We need 120 a year of the part that holds a hub motor's axle in its carrier, under an indoor robot.

Take the axle's centre as datum. The axle is 16 mm thick with two upright flats 14 mm apart, and sits in a slot that is open below. The carrier's foot around the slot is 35 mm wide along the axle and 48 mm long across it. It lies 7 mm below the datum, while the axle's underside is at 8 mm. The foot has two M6 threads, 13 mm ahead of the axle and 13 mm behind it, in the middle of its width.

The wheel's middle is 56 mm outboard of the carrier's middle. It pushes up with 263 N, three times that on a bump, and so levers the axle's inner end down against your part. The slot takes the motor's torque. Nothing may hang lower than 35 mm below the datum, screw heads included.

A flat plate does this, laser-cut from 10 mm S235 and zinc plated. It measures 30 by 48 mm, so it stays inside the carrier's width, and has two 6.6 mm holes 26 mm apart.

The axle stands 1 mm proud of the foot. The plate therefore touches only the axle, and the screws squeeze it up into the slot without play.

The wheel levers about the carrier's outer edge, 38.5 mm from its middle plane. The plate's inner edge is 32.5 mm from that point, so it feels 263 × 38.5 / 32.5 = 312 N, or 935 N on a bump. The screws' own pull governs: at 5 kN each, the bending moment at the axle is 5,000 × 13 = 65 N m. Over 30 by 10 mm that is 130 MPa. A 6 mm plate would see 361 MPa and yield.

With M6 cap heads below it, the stack ends 24 mm under the datum, within the 35 allowed.

The model, in CadQuery:

```python
"""Axle clamp. z = 0 is its underside, 18 mm below the axle's centre once fitted; x runs along the axle and z is up."""

import cadquery as cq

CLEAR = {2.5: 2.9, 3: 3.4, 4: 4.5, 5: 5.5, 6: 6.6, 8: 9}  # ISO 273 medium
ROCKER_W = 35
ROCKER_LEG = 48
CLAMP_SHEET = 10
CLAMP_PITCH = 26


result = (
    cq.Workplane("XY")
    .box(ROCKER_W - 5, ROCKER_LEG, CLAMP_SHEET, centered=(True, True, False))
    .edges("|Z")
    .fillet(3)
    .faces(">Z")
    .workplane(origin=(0, 0, CLAMP_SHEET))
    .pushPoints([(0, CLAMP_PITCH / 2), (0, -CLAMP_PITCH / 2)])
    .hole(CLEAR[6])
)
```
